A lift module of up to 25 kg stands on a cabinet floor; its 10 mm base plate must be held 183 mm above that floor by a stand made of two equal halves. Floor and plate are each joined to the stand at four points, on the same rectangle of 136 x 500 mm: M5 threads in the floor, and M4 x 16 screws that come down through the plate, with no access from below. A motor 42 mm square hangs 48 mm down from the plate under the module's centre of weight, its axis 35 mm inside the right-hand row of screws, and should be hidden from the front. The user also tugs at the module's front with up to 60 N. With 150 machines a year, 300 halves are needed.

Each half is one bent sheet, an L seen from above: a web 612 mm long and an end wall 172 mm wide. The web stiffens it front to back, the end wall sideways. Turned by 180 degrees, the second half closes the other two sides, so one part makes a full box round the motor. The web stops 1 mm short of the other half's end wall, so the two never jam.

Flanges 30 mm wide at top and bottom take the screws, 18 mm in from the web's outer face. That leaves room for the heads beside the web, and the flange edge clears the motor by 2 mm. The top flange has clinch nuts, because no spanner gets in below.

It is 2 mm steel, laser-cut and powder coated. The right-hand row carries most of the weight, 245 x 101 / 136 / 2 = 91 N a screw. Acting 16 mm from the web on a 50 mm strip of flange, that gives 91 x 16 / 33 = 44 MPa.

CAD program (OpenSCAD, mm):

```openscad
// Feed base.

$fn = 96;

SKIN = 2;
CABINET_BOTTOM = 30;
SILL_HIGH = 80;
FRAME_BOTTOM = CABINET_BOTTOM + SKIN;
FLOOR_THICK = 5;
SILL_TOP = FRAME_BOTTOM + SILL_HIGH;
FLOOR = SILL_TOP + FLOOR_THICK;
FEED_Y = [-325, 290];
FEED_Z = 300;
FEED_PLATE = 10;
FEED_BASE_WIDE = 172;
FEED_FLOOR = FEED_Z + FEED_PLATE;
CLEARANCE = 5.5;  // M5
CLINCH = 5.4;  // a clinch nut's shank, M4
FOOT_SCREW = 8;
PLATE_SCREW = 16;
FLANGE = 30;
eps = 0.01;

half = (FEED_Y[1] - FEED_Y[0]) / 2;
high = FEED_Z - FLOOR;
ys = [-half, half - SKIN - 1];
relief = 2 * SKIN + 1;  // from an edge to the end of the flange beside it

function arc(r, from, to, steps = $fn / 4) =
    [for (i = [0 : steps])
        let (a = from + (to - from) * i / steps)
        [2 * SKIN + r * cos(a), 2 * SKIN + r * sin(a)]];

// Section of a sheet with its outside corner at the origin and legs along +x and +y.
module folded(x, y) {
    polygon(concat(
        [[x, 0], [x, SKIN]],
        arc(SKIN, 270, 180),
        [[SKIN, y], [0, y]],
        arc(2 * SKIN, 180, 270)
    ));
}

// Back sheet with flanges bent up to the radius of its thickness.
module pan() {
    // the wide flange at -y
    translate([-FEED_BASE_WIDE / 2, ys[0], relief])
        linear_extrude(high - 2 * relief)
            folded(FEED_BASE_WIDE, ys[1] - ys[0]);

    // the foot and head flanges
    translate([-FEED_BASE_WIDE / 2, ys[0] + relief, 0])
        rotate([-90, -90, 0])
            linear_extrude(ys[1] - ys[0] - relief) {
                folded(high - 2 * SKIN, FLANGE);
                translate([high, 0])
                    mirror([1, 0])
                        folded(high - 2 * SKIN, FLANGE);
            }
}

module holes(d, depth, z) {
    for (y = [-250, 250])
        translate([-FEED_BASE_WIDE / 2 + 18, y, z - depth])
            cylinder(d = d, h = depth + eps);
}

difference() {
    pan();
    holes(CLEARANCE, FOOT_SCREW, SKIN);
    holes(CLINCH, PLATE_SCREW, FEED_FLOOR - FLOOR);
}
```
